Closing the back of a servo motor's housing, this bell supports a 52 × 15 mm bearing at 215 to 230 mm behind the mounting face, under 250 N radially; the bearing's outer ring must slide as the frame warms, pushed forward by a wave spring that needs 1.9 mm behind it. The housing ends at 223 mm and a rear cover begins at 232 mm, both with 132 mm bores; M5 screws pass at (±64.5, ±41.5) for the cover and (±41.5, ±64.5) for the bell alone, whose heads may rise 2 mm into the cover, and a 3 mm pin passes at (24, −66.5). At 251 mm it offers M3 threads for an encoder arm at (±11, ±34) and for lead clips at radius 42 mm, 52° and 128°, and an M4 earth thread at (−35, −35); two sockets, 10 × 28 and 7 × 12 mm, pass through at x = −44 and +44, each held to the bell by two M3 screws, at y = ±19 and ±11 mm respectively. All joints keep out dust; 3,000 a year.

Posts, ribs and two windows around one bearing hub make this a casting: A356 in a permanent mould, with turned seats. The bearing bore is 52.02 mm so that the outer ring slides, and its floor at 231.9 mm leaves the spring its 1.9 mm. An O-ring groove in the seat keeps the loose ring from turning.

A 4 mm web joins hub and rim, stiffened by four ribs 14 mm deep. Seven posts rise 13 mm from the web to one machined plane at 251 mm, so encoder arm, clips and earth lug share one setting.

The rim is 9 mm thick between housing and cover. Counterbores 3.5 mm deep leave 5.5 mm under the bell's own screws, and a 5 mm head then stands 1.5 mm proud, inside the 2 mm allowed. A spigot on each side, both with O-ring grooves, centres the bell in the housing and the cover on the bell.

The model, in build123d:

```python
"""Rear bell."""

import functools
import math
from build123d import *

HALF = 71
TIE_A, TIE_B = 64.5, 41.5
SIDE_TIES = [(i * TIE_A, j * TIE_B) for i, j in ((1, 1), (-1, 1), (-1, -1), (1, -1))]
TOP_TIES = [(y, x) for x, y in SIDE_TIES]
TIE_HOLE = 5.5
DOWEL_AT = (24, -66.5)
DOWEL_HOLE = 3.2
HEAD_SINK = (9.2, 3.5)
STOCK, LEAD_IN = 1.2, 0.7
TUBE_R, STEP, PAD_HALF, LOBE_FROM = 70, 48, 17.5, 35.5
BORE_R = 66
HOUSING_END, BELL_END = 223, 232
SPIGOT_L, SPIGOT_PLAY = 7, 0.02
GLAND_W = 2.65
GLAND_DEPTH = 1.65
BELL_GLAND_Z = HOUSING_END - 3.3
COVER_GLAND_Z = BELL_END + 3
WEB_Z, WEB_END, PAD_Z, PAD_R = 234, 238, 251, 4.2
REAR_HUB_Z, REAR_HUB_R, SPRING_SEAT_Z = 215, 30.5, 231.9  # the wave spring's room opens by the bearings' end play and with heat
CREEP_Z = 223
CREEP_W = 2
CREEP_DEPTH = 1.33
RIM_R, REAR_LIP_R, HEADER_X, WINDOW_PLAY = 61, 21.5, 44, 1.2
REAR_RIBS, REAR_RIB_AT, REAR_RIB, REAR_RIB_H = (60, 120, 240, 300), 45.5, (35, 4.4), 14
ARM_SCREW = (11, 34)
EARTH_AT = (-35, -35)
EARTH_PAD_R = 5
CLIP_R, POWER_CLIP_ANGLE, SIGNAL_CLIP_ANGLE, PAD_THREAD, PAD_DRILL = 42, 128, 52, 8.5, 10.5
M3_HOLE = 3.4
REAR_BEARING = (25, 52, 15)
REAR_SEAT_R = (REAR_BEARING[1] + 0.02) / 2
POWER_HEADER = (10, 28, 11)
THERMAL_HEADER = (7, 12, 11)
HEADER_EAR = 5
HEADERS = ((-HEADER_X, POWER_HEADER), (HEADER_X, THERMAL_HEADER))
HEADER_SCREWS = [(x, j * (size[1] / 2 + HEADER_EAR)) for x, size in HEADERS for j in (1, -1)]
UP = (Align.CENTER, Align.CENTER, Align.MIN)
CUT = Mode.SUBTRACT


def polar(r, degrees):
    return r * math.cos(math.radians(degrees)), r * math.sin(math.radians(degrees))


def level(z):
    return Plane.XY.offset(z)


def outline(corners, plane=Plane.XY):
    """A sketch through corners (u, v) or (u, v, radius)."""
    with BuildSketch(plane) as sketch:
        with BuildLine():
            Polyline([c[:2] for c in corners], close=True)
        make_face()
        for u, v, radius in (c for c in corners if len(c) == 3):
            fillet(sketch.vertices().sort_by_distance((u, v, 0))[0], radius)
    return sketch.sketch


def profile(corners):
    """A half section through corners (r, z), to be revolved about Z."""
    return outline(corners, Plane.XZ)


def band(r0, r1, z0, z1):
    return profile([(r0, z0), (r1, z0), (r1, z1), (r0, z1)])


def all_round(quarter):
    """The corners of a quarter, mirrored into all four."""
    half = quarter + [(-c[0], *c[1:]) for c in reversed(quarter)]
    return half + [(c[0], -c[1], *c[2:]) for c in reversed(half)]


ARM_SCREWS = all_round([ARM_SCREW])
CLIP_SCREWS = [polar(CLIP_R, angle) for angle in (POWER_CLIP_ANGLE, SIGNAL_CLIP_ANGLE)]


def gland(z):
    return band(BORE_R - GLAND_DEPTH, BORE_R + 1, z - GLAND_W / 2, z + GLAND_W / 2)


def blind_hole(d, depth, core=None, drilled=None):
    """A hole down from the origin: d to depth, then the core drill and its point."""
    core, drilled = core or d, drilled or depth
    step = [(core / 2, -depth), (core / 2, -drilled)] if drilled > depth else []
    with BuildPart() as hole:
        revolve(profile([(0, 0), (d / 2, 0), (d / 2, -depth), *step, (0, -drilled - 0.3 * core)]))
    return hole.part


def body_section(z, less=0, wider=0):
    """The stepped outline of the body: a tube with flat top and bottom, side pads and eight screw lobes.
    For draft, less shrinks it and wider opens its side grooves."""
    half, step = HALF - less, STEP - less
    with BuildSketch(level(z)) as sketch:
        add(outline(all_round([(half, PAD_HALF - wider, 1), (60, PAD_HALF + 2 - wider), (60, LOBE_FROM - 5 + wider), (half, LOBE_FROM + wider, 2),
                               (half, step, 3), (step, step, 6), (step, half, 3)])))
        Circle(TUBE_R - wider)
        fillet([v for v in sketch.vertices() if math.isclose(math.hypot(v.X, v.Y), TUBE_R - wider)], 1)
    return sketch.sketch


CLEAR_R = 100
REAR_SEAT = [(REAR_SEAT_R + LEAD_IN, REAR_HUB_Z), (REAR_SEAT_R, REAR_HUB_Z + LEAD_IN), (REAR_SEAT_R, SPRING_SEAT_Z)]


def spigot(tip, root):
    """A spigot from its chamfered tip to the face that it stands on."""
    r = BORE_R - SPIGOT_PLAY
    return [(r - LEAD_IN, tip), (r, tip + math.copysign(LEAD_IN, root - tip)), (r, root), (CLEAR_R, root)]


BELL_SPIGOT = spigot(HOUSING_END - SPIGOT_L, HOUSING_END)
COVER_SPIGOT = spigot(WEB_END, BELL_END)


@functools.cache
def rear_bell_casting():
    tip, hub, seat = HOUSING_END - SPIGOT_L, REAR_HUB_Z - STOCK, SPRING_SEAT_Z - STOCK
    with BuildPart() as bell:
        loft([body_section(HOUSING_END - STOCK), body_section(BELL_END + STOCK, 0.26, 0.26)], ruled=True)
        revolve(band(0, RIM_R + 2, tip, WEB_END), mode=CUT)
        revolve(profile([(REAR_SEAT_R - STOCK, hub), (REAR_HUB_R, hub), (REAR_HUB_R + 0.8, WEB_Z, 1.5), (RIM_R - 0.8, WEB_Z, 1.5), (RIM_R, tip + 3.5),
                         (RIM_R + 2.8, tip), (BORE_R + STOCK, tip), (BORE_R + STOCK + 0.2, HOUSING_END - STOCK, 1.6), (TUBE_R - 0.5, HOUSING_END - STOCK),
                         (TUBE_R - 0.5, BELL_END + STOCK), (BORE_R + STOCK + 0.2, BELL_END + STOCK, 1.6), (BORE_R + STOCK, WEB_END),
                         (REAR_LIP_R + 0.5, WEB_END), (REAR_LIP_R, seat), (REAR_SEAT_R - STOCK - 0.6, seat, 1.6)]))
        for angle in REAR_RIBS:
            with BuildSketch(level(WEB_Z + 1)), PolarLocations(REAR_RIB_AT, 1, angle):
                Rectangle(*REAR_RIB)
            extrude(amount=-REAR_RIB_H - 1, taper=2.5)
        for places, r in ((ARM_SCREWS + CLIP_SCREWS, PAD_R), ([EARTH_AT], EARTH_PAD_R)):
            with Locations(level(WEB_END)), Locations(places):
                Cone(r + 0.5, r, PAD_Z + STOCK - WEB_END, align=UP)
            fillet(bell.edges(Select.LAST).filter_by(GeomType.CIRCLE).filter_by(lambda e: math.isclose(e.radius, r + 0.5)), 1.6)
        for x, (width, length, _) in HEADERS:
            with BuildSketch(level(WEB_END)), Locations((x, 0)):
                RectangleRounded(width + 2 * WINDOW_PLAY, length + 2 * WINDOW_PLAY, 2)
            extrude(amount=WEB_Z - WEB_END - 1, taper=5, mode=CUT)
    return bell.part


with BuildPart() as bell:
    add(rear_bell_casting())
    revolve(profile([*BELL_SPIGOT, (CLEAR_R, HOUSING_END - SPIGOT_L)]), mode=CUT)
    revolve(profile([*COVER_SPIGOT, (CLEAR_R, WEB_END)]), mode=CUT)
    revolve(profile([(0, REAR_HUB_Z - STOCK), (40, REAR_HUB_Z - STOCK), (40, REAR_HUB_Z), *REAR_SEAT, (0, SPRING_SEAT_Z)]), mode=CUT)
    revolve(band(0, BORE_R, PAD_Z, PAD_Z + STOCK), mode=CUT)
    revolve(band(0, REAR_SEAT_R + CREEP_DEPTH, CREEP_Z - CREEP_W / 2, CREEP_Z + CREEP_W / 2), mode=CUT)
    revolve(gland(BELL_GLAND_Z), mode=CUT)
    revolve(gland(COVER_GLAND_Z), mode=CUT)
    with Locations(level(BELL_END)):
        with Locations(TOP_TIES):
            CounterBoreHole(TIE_HOLE / 2, HEAD_SINK[0] / 2, HEAD_SINK[1])
        with Locations(SIDE_TIES):
            Hole(TIE_HOLE / 2)
        with Locations(DOWEL_AT):
            Hole(DOWEL_HOLE / 2)
    with Locations(level(PAD_Z)):
        with Locations(ARM_SCREWS + CLIP_SCREWS):
            add(blind_hole(3, PAD_THREAD, 2.5, PAD_DRILL), mode=CUT)
        with Locations(EARTH_AT):
            add(blind_hole(4, PAD_THREAD, 3.3, PAD_DRILL), mode=CUT)
        with Locations(HEADER_SCREWS):
            Hole(M3_HOLE / 2)

result = bell.part
```
